This part closes the inlet end of a ball valve for slurry and liquor, and joins it to the pipe. Measure from the ball's centre along the pipe.

- Pipe face at 165.5 mm: ASME B16.5 NPS 4 Class 300, 254 mm across, 31.8 thick, raised face 157.2 by 1.6, eight 22.2 holes on a 200 circle. Bore 100.
- Body joint at 54 mm: a locating bore of 170, 8 deep; a flat PTFE gasket in the body's own recess, 192 across; eight M16 studs on a 218 circle, standing out 47, with 24 mm nuts. Both hole patterns straddle the centre lines.
- A floating seat ring, 127.7 across, whose back needs a floor at 70 mm. It must be concentric with the body.
- The ball, of 77.5 radius, turns clear.

Pressure is 49.6 bar. We need 600 a year.

Pressure over the gasket's 192 mm circle pushes the cap off with 144 kN, or 18 kN a stud. I cast it in 316, which stands the liquor, and turn all the working faces.

The joint flange is 250 mm across and 20 thick. Its root is at 88 mm radius and the studs are at 109, so it bends at about 80 MPa. That root also leaves some 5 mm beside the nuts' corners. The holes are 17.5 mm.

A spigot of 169.9 mm, 6 long, enters the body. The seat's recess, 128 mm across with its floor at 70, is bored in the same chucking as the spigot, so the seat lines up with the ball. The recess flares toward the joint to clear the ball.

The neck is 144 mm outside, which leaves 22 mm of wall, with fillets into both flanges for the casting. Shallow rings 2 mm apart are turned in the raised face; they are coarser than the standard's finish. B16.5 wants 1.8 to 2.2 grooves a millimetre and Ra 3.2 to 6.3 µm, so the rings as drawn are some four times too far apart, and at 0.15 mm too deep. Before the cap is made they must give way to a finish turned at 0.5 mm a turn with a tool of 1.6 mm radius, which cuts about 0.02 mm deep.

CAD program (FreeCAD, mm):

```python
"""Body cap. The origin is the ball's centre, and z runs along the pipe away from this end, so the cap lies at negative z."""

import FreeCAD as App
import Part
from FreeCAD import Vector
from math import cos, radians, sin, tan

FACE_TO_FACE, FAR = 305, 139.5  # ASME B16.10 long pattern
NEAR = FAR - FACE_TO_FACE
BORE_R = 50
FLANGE_R, FLANGE_T, FLANGE_EDGE, RAISED_R, RAISED_H = 127, 31.8, 2.5, 78.6, 1.6  # ASME B16.5 NPS 4 Class 300
BOLT_R, BOLT_HOLE, BOLTS = 100, 22.2, 8
GROOVES, GROOVE_DEPTH, GROOVE_R = range(54, 78, 2), 0.15, 1.587
JOINT = -54
JOINT_R = 125
CAP_FLANGE = 20
STUD_R = 109
THROAT_R = 72
HUB_FILLET = 9
SPIGOT_R = 85
SPIGOT_H = 6
RECESS_R = 64
RECESS = 70


def outline(*corners):
    """A polygon. A third number rounds its corner, or chamfers it if negative."""
    points = [Vector(c[0], 0, c[1]) for c in corners]
    edges, spans = [], []
    for i, corner in enumerate(corners):
        point = points[i]
        size = corner[2] if len(corner) == 3 else 0
        back_dir = (points[i - 1] - point).normalize()
        next_dir = (points[(i + 1) % len(points)] - point).normalize()
        half = back_dir.getAngle(next_dir) / 2
        setback = size / tan(half) if size > 0 else -size
        start, end = point + back_dir * setback, point + next_dir * setback
        if size > 0:
            middle = point + (back_dir + next_dir).normalize() * (size / sin(half) - size)
            edges.append(Part.Arc(start, middle, end).toShape())
        elif size < 0:
            edges.append(Part.LineSegment(start, end).toShape())
        spans.append((start, end))
    for i in range(len(spans)):
        edges.append(Part.LineSegment(spans[i - 1][1], spans[i][0]).toShape())
    return Part.Face(Part.Wire(Part.sortEdges(edges)[0]))


def turned(*corners):
    """Revolves an outline of (radius, z) about z."""
    return outline(*corners).revolve(Vector(0, 0, 0), Vector(0, 0, 1), 360)


def circle_of(radius, count):
    """Places that straddle the centre lines."""
    return [(radius * cos(radians(a)), radius * sin(radians(a))) for a in ((k + 0.5) * 360 / count for k in range(count))]


CAP_SHELL = [(THROAT_R, JOINT - CAP_FLANGE - 18, 10), (88, JOINT - CAP_FLANGE, 5)]

# The end flange's outline, from the bore round to the throat
back, front = NEAR + FLANGE_T, NEAR + RAISED_H
FLANGE = [(BORE_R, NEAR, -1.5), (RAISED_R, NEAR, -0.5), (RAISED_R, front),
          (FLANGE_R, front, -FLANGE_EDGE), (FLANGE_R, back, -FLANGE_EDGE), (THROAT_R, back, HUB_FILLET)]

cap = turned(*FLANGE, *CAP_SHELL, (JOINT_R, JOINT - CAP_FLANGE, -1), (JOINT_R, JOINT, -0.5),
             (SPIGOT_R - 0.05, JOINT), (SPIGOT_R - 0.05, JOINT + SPIGOT_H, -1), (74, JOINT + SPIGOT_H),
             (RECESS_R, -58), (RECESS_R, -RECESS), (BORE_R, -RECESS))

bolt_holes = [Part.makeCylinder(BOLT_HOLE / 2, FLANGE_T + 1, Vector(x, y, NEAR))
              for x, y in circle_of(BOLT_R, BOLTS)]
cap = cap.cut(bolt_holes)

for r in GROOVES:
    groove = Part.makeTorus(r, GROOVE_R, Vector(0, 0, NEAR - GROOVE_R + GROOVE_DEPTH))
    cap = cap.cut(groove)

stud_holes = [Part.makeCylinder(17.5 / 2, CAP_FLANGE, Vector(x, y, JOINT - CAP_FLANGE))
              for x, y in circle_of(STUD_R, BOLTS)]
result = cap.cut(stud_holes)
Part.show(result)
```
